A machine's main linear slide stands on a 12 mm aluminium table. Under the slide, two welded steel tubes hold the table up at eight points, and this part forms each point.

Requirements:
- Sits on the flat top of a 50 mm square steel tube with a 3 mm wall and corners rounded at 4 mm.
- The table's underside is 10 mm above the tube.
- One countersunk M6 x 20 screw comes down through the table at the pad's middle, its head flush with the table's top.
- All eight seats must lie in one plane, although welding leaves the tubes uneven.
- Worst load on one pad: 1,200 N down or 700 N up.
- Yearly need: 1,600.

Flatness can't come from the welded tubes, so it has to be cut afterwards, and the pad is there to give the cutter something to remove. I saw it from S235 flat bar, which welds to the tube, and mill all eight in one pass once the frame has cooled. The finished pad is 60 x 40 x 10 mm. At 40 mm wide it leaves 5 mm of tube on each side, but the rounded corners take 4 mm of that, so the welds run across the pad's two 40 mm ends, where the tube is flat.

The M6 hole is tapped after milling, so its place doesn't depend on the welding either. The drill goes on through the tube's wall, so that the tap can run out below the pad. The screw passes 12 mm of table and has 8 mm left in the pad, eight turns of thread. A pull of 700 N on its 20 mm² stress area is 35 MPa. A thread in the tube's 3 mm wall would have three turns.

The milled faces are oiled, because a coat of paint would spoil the level.

CAD program (build123d, mm):

```python
"""Bed pad."""

from collections import namedtuple
from build123d import *

UP = (0, 0, 1)
PITCH = {3: 0.5, 4: 0.7, 5: 0.8, 6: 1, 8: 1.25, 16: 2}
LEAD_IN = 0.5
LARGEST_REAMER = 8
DOWEL_FLOAT = 0.5  # of a pair of dowels, one stands in a slot with this room to each end
PAD_L = 60
PAD_W = 40
PAD_T = 10
Holes = namedtuple("Holes", "kind spots way d depth thru head sink pitch", defaults=(False, 0, 0, 0))


def tapped(spots, way, m, depth, thru=False, pitch=None):
    return Holes("tap", spots, way, m, depth, thru, pitch=pitch or PITCH[m])


PAD_HOLES = [tapped([(0, 0, PAD_T)], UP, 6, PAD_T, True)]


def facing(spot, way):
    return Location(Plane(spot, z_dir=way))


def outline(points, plane=Plane.XY, radius=0):
    with BuildSketch(plane) as sketch:
        with BuildLine():
            Polyline(*points, close=True)
        make_face()
        if radius:
            fillet(sketch.vertices(), radius)
    return sketch.sketch


def block(x, y, z, mode=Mode.ADD):
    """A box between two values on each axis."""
    with Locations((min(x), min(y), min(z))):
        Box(abs(x[1] - x[0]), abs(y[1] - y[0]), abs(z[1] - z[0]), align=Align.MIN, mode=mode)


def span(size):
    return -size / 2, size / 2


def turned(points, mode=Mode.ADD):
    """Revolves an outline of (diameter, z) about Z."""
    revolve(outline([(d / 2, z) for d, z in points], Plane.XZ), Axis.Z, mode=mode)


def hole_shape(h):
    wall = [(h.d, 0), (h.d, -h.depth)]
    if h.kind == "countersink":
        wall[:1] = [(h.head, 0), (h.d, (h.d - h.head) / 2)]
    elif h.kind == "fit" or h.kind == "ream" and not h.thru:
        wall[:1] = [(h.d + 2 * LEAD_IN, 0), (h.d, -LEAD_IN)]
    elif h.sink:
        wall[:1] = [(h.head, 0), (h.head, -h.sink), (h.d, -h.sink)]
    if h.kind == "tap" and not h.thru:  # the core hole runs three pitches deeper
        wall += [(h.d - h.pitch, -h.depth), (h.d - h.pitch, -h.depth - 3 * h.pitch)]
    if h.kind == "fit" and not h.thru and h.d <= LARGEST_REAMER:  # room under the reamer
        wall += [(h.d - 0.2, -h.depth), (h.d - 0.2, -h.depth - 1)]
    with BuildPart() as hole:
        turned([(0, 0), *wall, (0, wall[-1][1])])
    return hole.part


def drill(table):
    for h in table:
        shape = hole_shape(h)
        with Locations(*[facing(spot, h.way) for spot in h.spots]):
            add(shape, mode=Mode.SUBTRACT)


def dowel_slot_outline(slot, wider=0):
    with BuildSketch(Plane(slot.spot, Vector(slot.toward) - Vector(slot.spot), slot.way)) as sketch:
        SlotCenterToCenter(2 * DOWEL_FLOAT, slot.d + 2 * wider)
    return sketch.sketch


def cut_dowel_slots(slots):
    for slot in slots:
        extrude(dowel_slot_outline(slot), -slot.depth, mode=Mode.SUBTRACT)
        extrude(dowel_slot_outline(slot, LEAD_IN), -LEAD_IN, taper=45, mode=Mode.SUBTRACT)


x = span(PAD_L)
y = span(PAD_W)
z = (0, PAD_T)
holes = PAD_HOLES
slots = ()

with BuildPart() as piece:
    block(x, y, z)
    drill(holes)
    cut_dowel_slots(slots)

result = piece.part
```
